This part holds two neighbouring lengthwise beams of a screening drum apart, at the joint between two screen panels. The beams are channels 140 mm wide, 60 degrees apart; their backs lie 1,000 mm from the drum's axis and their legs stand 60 mm outward. Between them the panels' outer face follows an arc of 861.4 mm radius, centred 160 mm from the axis towards the middle of the span, and runs out straight from 80 mm before each beam's centre line. The panels leave an 8 mm gap under this part, and they must come out inward. Outward there is room to 1,150 mm from the axis. The weight on the beams reverses at every turn. A machine has 18, so 360 are needed a year.

The piece must follow the panels closely without touching them, so its inner edge is an arc of 862.4 mm, 1 mm outside their face. The outer edge, at 921.4 mm, comes level with the channels' legs, which gives 59 mm of height and a weld along nearly the whole leg.

Each end runs out straight for 10 mm. It therefore meets the channel's side squarely, with no wedge-shaped gap to fill.

I laser cut it from 15 mm mild steel: the shape with its two straight ends comes off the machine finished, without rolling. At 15 mm it also covers the 8 mm gap between the panels, with 3.5 mm of lap on each side.

The model, in CadQuery:

```python
"""Hoop arc. The origin is the arcs' centre, 160 mm from the drum's axis; x points to the middle of the span."""

from math import cos, radians, sin
import cadquery as cq

DRUM_R = 1000
ROWS = 6
RING_T = 15
CHANNEL_W = 140
CHANNEL_H = 60
PANEL_FLAT = 80
PANEL_OFF = PANEL_FLAT / sin(radians(180 / ROWS))  # the edges stay flat on the beams, so the arc is off centre
PANEL_R = DRUM_R - PANEL_OFF * cos(radians(180 / ROWS))


def polar(r, angle):
    return r * cos(radians(angle)), r * sin(radians(angle))


def bow(inner, outer, straight):
    """The span from one beam to the next: an arc that runs out straight at both ends."""
    half = 180 / ROWS

    def tip(r, side):
        x, y = polar(r, side * half)
        dx, dy = polar(straight, side * (half + 90))
        return x + dx, y + dy

    return (
        cq.Workplane("XY")
        .moveTo(*tip(inner, -1))
        .lineTo(*polar(inner, -half))
        .threePointArc((inner, 0), polar(inner, half))
        .lineTo(*tip(inner, 1))
        .lineTo(*tip(outer, 1))
        .lineTo(*polar(outer, half))
        .threePointArc((outer, 0), polar(outer, -half))
        .lineTo(*tip(outer, -1))
        .close()
    )


result = bow(PANEL_R + 1, PANEL_R + CHANNEL_H, PANEL_FLAT - CHANNEL_W / 2).extrude(RING_T)
```
